At the rear of a wooden drawer, a wall joins two sides whose inner faces are 339 mm apart and which receive its ends 5 mm deep, and holds a 4 mm bottom whose underside is 5 mm above the drawer's. A fixed bar hangs over the drawer's path, its underside 72 mm above the same datum, below a ceiling at 80 mm. On the wall's inner face sits a catch, a wooden block 32 × 16 mm and 9 mm thick that turns about a screw through its middle: upright it must meet the bar and stop a 25 N pull, and level it must pass beneath, as must the wall; 10,000 a year, indoors.

The bar sets the height: at 70 mm the wall passes 2 mm beneath it. It is beech board, 10 mm thick and 349 mm long, so 5 mm of each end is held in the sides. A groove 5 mm deep and 4.2 mm high takes the bottom.

The catch's screw goes 61 mm up. Level, the block then reaches 69 mm and clears the bar by 3 mm. Upright it reaches 77 mm, which gives 5 mm of hold and stays 3 mm below the ceiling.

The bar pushes the block back against the wall, about 4.5 mm above the wall's top edge, while the screw sits 9 mm below that edge. The screw therefore feels only 25 × 4.5 / 9 = 12.5 N. Its 2.5 mm pilot is 8 mm deep and stops 2 mm short of the outside.

The model, in FreeCAD:

```python
"""Drawer back."""

import FreeCAD as App
import Part
from FreeCAD import Vector

INNER = 385  # between the legs of the stand that holds the drawer's box
BOARD_EDGE = 1
FIT, PLAY = 0.2, 0.5  # in a glued housing, and a side where wood slides
PILOT = 2.5
SUNK = 0.5  # countersunk heads lie so far under the wood
SHORT_SCREW = 16
BOX_H = 105
BOX_T = 12
PLY, GROOVE, GROOVE_LIP = 4, 5, 5
RIM = 12  # of the box, above the panel that is the drawer's ceiling
DRAWER_T = 10
DRAWER_PLAY = 1
STOP_T = 8
BUTTON_W = 16
BUTTON_T = 9
GROOVE_W = PLY + FIT
BOX_IN = INNER - 2 * BOX_T
TRAY_Z = BOX_H - RIM - PLY
DRAWER_Z = GROOVE_LIP + PLY
DRAWER_H = TRAY_Z - DRAWER_Z - 2 * PLAY
DRAWER_IN = BOX_IN - 2 * (DRAWER_PLAY + DRAWER_T)
BACK_H = DRAWER_H - STOP_T - 2 * PLAY
BUTTON_Z = BACK_H - BUTTON_W / 2 - 2 * PLAY


def pilot(screw, through):
    """For a countersunk screw that comes through so much wood."""
    return screw + SUNK - through + 0.5


BACK_L = DRAWER_IN + 2 * GROOVE

button_pilot = Part.makeCylinder(
    PILOT / 2,
    pilot(SHORT_SCREW, BUTTON_T),
    Vector(0, 0, BUTTON_Z),
    Vector(0, 1, 0),
)
groove = Part.makeBox(BACK_L, GROOVE, GROOVE_W, Vector(-BACK_L / 2, 0, GROOVE_LIP))

# Its inner face is y = 0; it is low enough to pass under the stop
back = Part.makeBox(BACK_L, DRAWER_T, BACK_H, Vector(-BACK_L / 2, 0, 0))
long_edges = [e for e in back.Edges if e.BoundBox.XLength > BACK_L / 2]
back = back.makeFillet(BOARD_EDGE, long_edges)
back = back.cut(groove).cut(button_pilot)

result = back
Part.show(result)
```
